This piece is the left side of a lane that carries 127 mm plastic balls, 75 g each, up through a robot. Coordinates are x forward from midway between the axles and z up from the floor, in mm. Its inner face stands 68 from the robot's middle. Balls rub along it from (150, 92) up to (-40, 216), and it should guide them at least at centre height until they enter the turret at about z 200.

It's held by M4 screws at (80, 43), (118, 30), (-62, 89) and (-105, 159). Two motors cross its plane, 35 in diameter there, centred at (46, 52) and (-26, 52). Shafts cross at (141, 180) and (38, 200), and a 12 mm bar at (-43, 210). A screwdriver must reach through to screws at (124, 105) and (-101, 105). One a year.

Balls slide on this wall all match, so I want a low-friction plastic, and acetal sheet laser cuts cleanly. The load is only light balls. They rub up to 76 mm beyond the line of the nearest two screws, farthest at (-40, 198), where the sheet stands free. There 3 N, four times a ball's weight, bends a strip 40 mm wide (E 2700 MPa, I 90 mm⁴) by 3 × 76³ / (3 × 2700 × 90) = 1.8 mm at 3.8 MPa, so 3 mm is enough.

The outline follows the neighbours. Over the motors the lower edge is at z 74, 4.5 mm above them, and a leg goes down to z 22 ahead of x 69 to reach the two front screws. The top edge is z 170 under the front shaft. It steps up to z 198 behind the second one, where the balls climb highest, and stays 6 mm under the crossing bar.

A 14 mm hole at (124, 105) lets a driver through. The rear screw needs none: the sloping back edge passes about 14 mm from its axis. The four fixing holes are 4.5 mm, which takes up small errors in the parts behind. As a flat part it needs no second operation.

CAD program (OpenSCAD, mm):

```openscad
// Left lane wall, drawn flat: y here is the robot's z, and the face on z = 3 is the inner one.

$fn = 96;
eps = 0.01;

function polar(centre, radius, angle) = centre + radius * [cos(angle), sin(angle)];

M4_CLEAR = 4.5;
WALL_STANDOFFS = [[-101, 105], [124, 105]];  // the two screws that a driver must reach
SHEET_T = 3;
FEED_AT = [38, 200];
RISER_R = 141;
RAMP_BACK = 69;
RAMP_SCREWS = [[80, 43], [118, 30]];
RISER_SCREWS = [for (a = [228, 196]) polar(FEED_AT, RISER_R + 8, a)];
LANE_OUTLINE = [
    [-118, 160], [-66, 74], [RAMP_BACK, 74], [RAMP_BACK, 22], [150, 22],
    [150, 170], [30, 170], [15, 198], [-118, 198]
];

// A polygon with rounded corners.
module outline(points, radius) {
    offset(r = radius) offset(delta = -radius)      // outer corners
        offset(r = -radius) offset(delta = radius)  // inner corners
            polygon(points);
}

// Round holes through the sheet.
module pierce(centres, diameter) {
    for (c = centres)
        translate([c[0], c[1], -eps])
            cylinder(d = diameter, h = SHEET_T + 2 * eps);
}

module lane_wall() {
    difference() {
        linear_extrude(SHEET_T) outline(LANE_OUTLINE, 3);
        pierce(concat(RAMP_SCREWS, RISER_SCREWS), M4_CLEAR);
        pierce([WALL_STANDOFFS[1]], 14);  // for a driver; the rear one passes behind the wall
    }
}

lane_wall();
```
